A removable hatch on a small aircraft needs something to rest on and screw into along its left edge.

Datum: nose tip, y aft, z up, in mm. Hatch and fuselage shell are both 1.5 thick and lie in one curved surface. The shell ends at z = 23.5 and the hatch begins at z = 24. Half-widths of the outside at z = 8, 24 and 56 are about 167, 162 and 151 at y = 330, and 186, 181 and 169 at y = 520. Plywood frames stand at each end, with faces at y = 250 and y = 622.

The hatch has M4 screws, square to its surface, at (y 335, z 40) and (y 557, z 40). They are undone before most flights. Suction pulls up to 30 N on each. Make 40 a year.

The surface curves both ways and only 40 are needed, so I print the sill in PA12 rather than form it.

It is a strip 1.9 mm thick that follows the inside of the skin, one glue line below it. It runs from z = 8 to z = 56: about 15 mm lies behind the shell for bonding, and 32 mm stands up behind the hatch. That backs the gap and keeps the two surfaces level. Lengthwise it fills the bay, from the front frame's face to 1 mm short of the rear one.

Screws that are undone so often would soon strip nylon. Each screw therefore has a 12 mm boss with a 5 mm bore for a threaded M4 insert. The boss reaches 11 mm below the outer surface, deep enough for an 8 mm insert, and leaves 3.5 mm of wall round it. The 30 N of suction is small for such an insert.

The part in build123d (millimetres):

```python
"""Front sill left."""

import math
from functools import cache
from build123d import *

HULL_WALL = 1.5
PLY = 4
BOND = 0.08
HULL = ((0, 0, 0, 0, 0), (25, 43, 45, -37, -3), (80, 85, 94, -80, -10), (180, 134, 146, -123, -24), (330, 173, 186, -158, -42), (520, 195, 205, -174, -55), (760, 206, 212, -178, -61),
        (1050, 210, 215, -178, -62), (1400, 208, 217, -175, -60), (1800, 198, 220, -170, -44), (2230, 182, 218, -157, -5), (2350, 171, 208, -144, 11), (2430, 147, 182, -117, 23), (2490, 100, 130, -68, 30))
KEEL_LEAN = 0.03  # draft of the belly toward the centre seam
NOSE_END = 230
NOSE_LIP = 14
SILLS = {"Front sill": (NOSE_END + NOSE_LIP + 1, 621, 8, 56, 56, ((335, 40), (557, 40))), "Middle sill": (627, 999, 8, 52, 116, ((738, 42), (945, 86))), "Rear sill": (1409, 1785, 104, 166, 166, ((1450, 150), (1750, 150))),
         "Grille sill": (1872, 2148, 193, 209, 209, ((1900, 206), (2120, 206)))}  # from, to, low, high in front and behind, screws
UP = Vector(0, 0, 1)
LEFT = Vector(1, 0, 0)
AFT = Vector(0, 1, 0)


def sin(a):
    return math.sin(math.radians(a))


def cos(a):
    return math.cos(math.radians(a))


def spot(at, z=UP, x=None):
    """A place whose z points out of the work; x is turned square to it."""
    z = Vector(z).normalized()
    x = Vector(x) if x is not None else LEFT if abs(z.X) < 0.9 else AFT
    return Location(Plane(Vector(at), x_dir=x - z * x.dot(z), z_dir=z))


def steps(a, b, count):
    return [a + (b - a) * k / count for k in range(count + 1)]


def solve(rising, low, high):
    for _ in range(36):
        middle = (low + high) / 2
        low, high = (middle, high) if rising(middle) < 0 else (low, middle)
    return low


def round_bar(place, d, low, high):
    return Solid.make_cylinder(d / 2, high - low, Plane(place * Pos(0, 0, low)))


@cache
def curvatures(rows):
    gaps = [b[0] - a[0] for a, b in zip(rows, rows[1:])]
    bend = [[0.0] * len(rows[0]) for _ in rows]
    for _ in range(40):
        for k in range(1, len(rows) - 1):
            g, h = gaps[k - 1], gaps[k]
            bend[k] = [(3 * ((c - b) / h - (b - a) / g) - (g * p + h * q) / 2) / (g + h) for a, b, c, p, q in zip(*rows[k - 1:k + 2], bend[k - 1], bend[k + 1])]
    return bend


@cache
def between(rows, at):
    """The row at any station, on a fair curve through the table."""
    k = max(i for i in range(len(rows) - 1) if rows[i][0] <= at or i == 0)
    gap = rows[k + 1][0] - rows[k][0]
    t = (at - rows[k][0]) / gap
    return [(1 - t) * a + t * b + gap * gap / 6 * (((1 - t) ** 3 - 1 + t) * p + (t ** 3 - t) * q) for a, b, p, q in zip(rows[k], rows[k + 1], *curvatures(rows)[k:k + 2])][1:]


def outward(surface, s, a):
    """The surface's normal, and that of its section's plane."""
    first, second, third = (surface(s, k) for k in (0, 90, -90))
    across = (second - first).cross(third - first).normalized()
    normal = (surface(s + 0.05, a) - surface(s - 0.05, a)).cross(surface(s, a + 0.05) - surface(s, a - 0.05)).normalized()
    flat = normal - across * normal.dot(across)
    return (normal if flat.dot(surface(s, a) - (second + third) / 2) > 0 else -normal), across


def grown(surface, s, a, by):
    """The point of the same section that lies a wall's thickness outside the surface (inside, if negative)."""
    if not by:
        return surface(s, a)
    normal, across = outward(surface, s, a)
    lean = normal.dot(across)
    return surface(s, a) + (normal - across * lean) * (by / (1 - lean * lean))


def spline(points, closed=False):
    return Edge.make_spline(points, periodic=closed, parameters=list(range(len(points) + closed)))


def outline(*runs):
    """A closed wire: a spline through each run of points, and straight lines from one run to the next."""
    edges = []
    for run, after in zip(runs, (*runs[1:], runs[0])):
        edges += [spline(run)] if len(run) > 1 else []
        edges += [Edge.make_line(run[-1], after[0])] if (run[-1] - after[0]).length > 1e-6 else []
    return Wire(edges)


HULL_ROWS = tuple((math.sqrt(y), *row) for y, *row in HULL)


def hull(y, a):
    half, top, low, widest = between(HULL_ROWS, math.sqrt(y))
    c, s = cos(a), sin(a)
    return Vector(half * c, y, widest + ((top - low) / 2 - KEEL_LEAN * half * abs(c) * (1 - s) / 2) * s + ((top + low) / 2 - widest) * s * s)


def hull_angle(y, z):
    return solve(lambda a: hull(y, a).Z - z, -90, 90)


def on_hull(y, a, sunk=0):
    """A place on the skin, z out of it and y aft."""
    normal = outward(hull, y, a)[0]
    return spot(hull(y, a) - normal * sunk, normal, AFT.cross(normal))


def hull_patch(stations, angles, outer, inner):
    """A piece of wall between two depths; angles gives the section's angles at each station."""
    return Solid.make_loft([outline([grown(hull, y, a, outer) for a in angles(y)], [grown(hull, y, a, inner) for a in angles(y)[::-1]]) for y in stations])


SILL_OUT, SILL_IN = -HULL_WALL - BOND, -HULL_WALL - 2


@cache
def sill(name):
    """A ledge behind the hatch's edge, with bosses for its screws"""
    front, rear, low, high, rear_high, screws = SILLS[name]
    angles = lambda y: steps(hull_angle(y, low), hull_angle(y, high + (rear_high - high) * ((y - front) / (rear - front)) ** 2), 4)
    places = [on_hull(y, hull_angle(y, z)) for y, z in screws]
    with BuildPart() as ledge:
        add(hull_patch(steps(front + (PLY + 1) * (name == "Front sill"), rear, 5), angles, SILL_OUT, SILL_IN))
        add([round_bar(at, 12, -11, -2.5) for at in places])
        add([round_bar(at, 5, -12, 1) for at in places], mode=Mode.SUBTRACT)
    return ledge.part


result = sill('Front sill')
```
